- Weatherproof cover over one end of a patrol robot; it also carries either the camera head or the scanner mast. The same piece serves both ends, so 400 a year.
- Datum: middle of the robot's shell, at the cover's lower edge; x toward this end.
- The body's rim has 45 degree tabs with rubber on them. Lower edge at x 341 and y ±195, corner facets 334.5 from the datum.
- M4 nuts, 14 up: three in front at y 0 and ±62, one on each flank at x 126.
- Feet bolt on top with four M8 on a 100 square about x 185, through a 6 mm plate; top at 80.
- Five sonars, 27 across, look out level 41 up through tubes of 28 bore, welded on behind: three ahead, one on each corner.
- A hatch, its top at 53, closes the middle up to x 112.
- Each flank takes a handle on two M5, 86 apart about x 189, 17 up; an M12 light at x 207, 66 up; and vents at x 169 and 233, 45 up.
- Load: 200 N along x, 368 above the top; 300 N upward on each handle.

Five sloping faces have to meet rubber all round, which suits folded sheet: 5052, 2 mm, laser-cut, with five facets and a back wall bent down from the top. The corner seams are welded shut afterwards.

The top is 146 by 230 with a 72 opening and holes for four self-clinching M8 nuts, so feet bolt on from above. The back wall stands at x 115, 3 mm from the hatch, and hangs 40 down, 13 below the hatch's top. Its ears run on down the flanks behind the hatch's seal.

The mast load acts 434 above the screws and makes 200 × 0.434 = 87 Nm there. Front and flank screws lie 201 apart, so the two flank screws share about 430 N, which M4 carries easily. Both handles together lift with 600 N, 138 behind the front screws, and the flank screws share 600 × 138 / 201 = 412 N of it, no more than from the mast. How far the thin facets flex has to be tested.

The sonar openings are cut as ellipses, since level tubes meet a 45 degree face. Holes for handles, lights and vents are cut in the same blank. Edges are brushed, and powder coat follows welding.

The part in FreeCAD (millimetres):

```python
"""Hood."""

import math

import FreeCAD as App
import Part
from FreeCAD import Vector


def corners(x, y):
    return [(x, y), (-x, y), (-x, -y), (x, -y)]


CLEAR = {3: 3.4, 4: 4.5, 5: 5.5, 6: 6.6, 8: 9}
CLINCH = {5: (6.4, 8.7, 2), 6: (8.7, 11, 4), 8: (10.5, 12.7, 5.5)}  # hole, body, height
SEAL_FITTED = 1.25
DECK_CENTRE = 185
FLOOR_Z, TUB_T, TUB_H = 85, 3, 228
FLANGE_Z = FLOOR_Z + TUB_H
SHELL_Z, HOOD_H, SHELL_T, HOOD_BACK, HOOD_WALL = 318, 80, 2, 115, 40
FACETS = {0: 341, 45: 334.5, -45: 334.5, 90: 195, -90: 195}  # way that each faces: distance of its lower edge
SLOPE = 45
SONARS = [(0, -67), (0, 0), (0, 67), (45, -103), (-45, 103)]
SONAR_H = 41
SONAR_D = 28
HOOD_SCREWS, HOOD_SCREW_H = [(0, -62), (0, 0), (0, 62), (90, -126), (-90, 126)], 14
HANDLE_X = 189
HANDLE_H = 17
HANDLE_SPAN = 86
LIGHT_X, LIGHT_H, WEEP_X, WEEP_H = 207, 66, (169, 233), 45
TAB_L = 23
DECK_BOLTS = corners(50, 50)
DECK_HOLE = 72
EAR_DEPTH = 10


def plate(outline, place):
    """A piece of the shell's sheet with that outline, its underside on that place."""
    points = [Vector(*p) for p in outline]
    solid = Part.Face(Part.makePolygon(points + points[:1])).extrude(Vector(0, 0, SHELL_T))
    solid.Placement = place
    return solid


def bore(d, place):
    """A cutter for a plain hole through the shell, down from a place on its outside."""
    cutter = Part.makeCylinder(d / 2, SHELL_T + 2, Vector(0, 0, -SHELL_T - 1))
    cutter.Placement = place
    return cutter


def fold(sheet, a, b, angle, t, radius=None):
    """Makes a bend of that inner radius, or of t, along the edge a-b of the sheet that lies on that place, metal to the left of the edge.
    Gives the bend and the flange's place: x along the edge from its middle toward a, y out of the bend."""
    start, end = sheet.multVec(a), sheet.multVec(b)
    up = sheet.Rotation.multVec(Vector(0, 0, 1))
    along = (start - end).normalize()
    edge = App.Placement((start + end) * 0.5, App.Rotation(along, up.cross(along), up, "ZXY"))
    half = (end - start).Length / 2
    radius = radius or t
    centre = edge.multVec(Vector(0, 0, t + radius if angle > 0 else -radius))
    axis = along * math.copysign(1, angle)
    points = [edge.multVec(Vector(x, 0, z)) for x, z in ((-half, 0), (half, 0), (half, t), (-half, t))]
    bend = Part.Face(Part.makePolygon(points + points[:1])).revolve(centre, axis, abs(angle))
    turn = App.Rotation(axis, abs(angle))
    return bend, App.Placement(centre + turn.multVec(edge.Base - centre), turn * edge.Rotation)


def setback(angle, radius):
    return radius * math.tan(math.radians(angle / 2))


def on_slope(facet, along, height, depth=0):
    """A place on a 45 degree facet of the shell, z outward, y up the slope."""
    turn = App.Placement(Vector(0, 0, 0), App.Rotation(Vector(0, 0, 1), facet))
    slope = App.Rotation(Vector(0, 1, 0), Vector(-1, 0, 1), Vector(1, 0, 1), "ZXY")
    point = Vector(FACETS[facet] - height, along, height)
    return turn * App.Placement(point + slope.multVec(Vector(0, 0, -depth)), slope)


TAB_DEPTH = SHELL_T + SEAL_FITTED
TAB_H = FLANGE_Z + 2 * TUB_T - SHELL_Z + (2 * TUB_T + TAB_L / 2 + TAB_DEPTH) / math.sqrt(2)  # height of the shell over a tab's middle
HOOD_TOP = App.Placement(Vector(0, 0, HOOD_H - SHELL_T), App.Rotation())


def over_tab(gap, depth):
    """The (y, height) of a point on the shell's flank, so far up the slope from the end of a side tab and so far under the outside."""
    along = TAB_H + (TAB_L / 2 + gap) / math.sqrt(2)
    return FACETS[90] - along - depth / math.sqrt(2), along - depth / math.sqrt(2)


def hood_plan(inset):
    """The corners of a hood at that distance inside its lower edge, counter-clockwise from the -y side."""
    x, y, clip = FACETS[0] - inset, FACETS[90] - inset, (FACETS[45] - inset) * math.sqrt(2)
    return [(clip - y, -y), (x, x - clip), (x, clip - x), (clip - y, y)]


def make_hood():  # the corner seams are welded shut and dressed, but drawn as they leave the brake
    """Five facets and a short back wall hang from the top; the wall's ears run on down the flanks, behind the hatch's seal."""
    back = setback(SLOPE, 2 * SHELL_T)
    plan, relief = hood_plan(HOOD_H + back), 1.5
    root, length = HOOD_BACK + 2 * SHELL_T, HOOD_H * math.sqrt(2) - back
    flare = math.tan(math.radians(22.5)) * math.cos(math.radians(SLOPE))
    points = [Vector(x, y, 0) for x, y in [(root, plan[0][1]), *plan, (root, plan[-1][1])]]
    edges = []
    for a, b in zip(points, points[1:] + points[:1]):
        step = (b - a).normalize() * relief
        edges.append((a + step, b - step))

    parts = [plate([p for edge in edges for p in edge], HOOD_TOP)]
    for k, (a, b) in enumerate(edges[:5]):
        half = (b - a).Length / 2
        mitred = [(half, 0), (half + relief + 0.4 + 3 * flare, 3), (half + relief + 0.4 + length * flare, length)]
        square = [(half, 0), (half, 1), (half + relief + 2 * SHELL_T, 4), (half + relief + 2 * SHELL_T, length)]
        bend, place = fold(HOOD_TOP, a, b, -SLOPE, SHELL_T)
        outline = [*(square if k == 0 else mitred), *((-x, y) for x, y in reversed(square if k == 4 else mitred))]
        parts += [bend, plate(outline, place)]

    a, b = edges[5]
    half, drop = (b - a).Length / 2, HOOD_WALL - 2 * SHELL_T
    wide = FACETS[90] - SHELL_T * math.sqrt(2) - 0.3 - (HOOD_H - 2 * SHELL_T)
    bend, place = fold(HOOD_TOP, a, b, -90, SHELL_T)
    ear = [(y, HOOD_H - 2 * SHELL_T - z) for y, z in (over_tab(1, SHELL_T + 0.3 / math.sqrt(2)), over_tab(1, EAR_DEPTH))]
    side = [(half, 0), (wide + 3, 3), *ear, (ear[1][0] - ear[1][1] + drop, drop)]
    parts += [bend, plate([*side, *((-x, y) for x, y in reversed(side))], place)]
    hood = parts[0].multiFuse(parts[1:]).removeSplitter()

    holes = [bore(DECK_HOLE, App.Placement(Vector(DECK_CENTRE, 0, HOOD_H), App.Rotation()))]
    for x, y in DECK_BOLTS:
        holes.append(bore(CLINCH[8][0], App.Placement(Vector(DECK_CENTRE + x, y, HOOD_H), App.Rotation())))
    for facet, along in SONARS:
        ellipse = Part.Ellipse(Vector(0, SONAR_D / math.sqrt(2), 0), Vector(-SONAR_D / 2, 0, 0), Vector(0, 0, 0))
        mouth = Part.Face(Part.Wire([ellipse.toShape()]))
        mouth.translate(Vector(0, 0, -1))
        cutter = mouth.extrude(Vector(0, 0, SHELL_T + 2))
        cutter.Placement = sonar_mouth(facet, along).multiply(cutter.Placement)
        holes.append(cutter)
    for facet, along in HOOD_SCREWS:
        holes.append(bore(CLEAR[4] + 0.5, on_slope(facet, along, HOOD_SCREW_H)))
    for facet, way in ((90, -1), (-90, 1)):
        for x in (-HANDLE_SPAN / 2, HANDLE_SPAN / 2):
            holes.append(bore(CLEAR[5], on_slope(facet, way * HANDLE_X + x, HANDLE_H)))
        holes.append(bore(12.3, on_slope(facet, way * LIGHT_X, LIGHT_H)))
        for x in WEEP_X:
            holes.append(bore(2.5, on_slope(facet, way * x, WEEP_H)))
    return hood.cut(holes)


def sonar_mouth(facet, along):
    """Where a sonar's axis meets the inside of the hood."""
    return on_slope(facet, along, SONAR_H + SHELL_T / math.sqrt(2), SHELL_T)


result = make_hood()
Part.show(result)
```
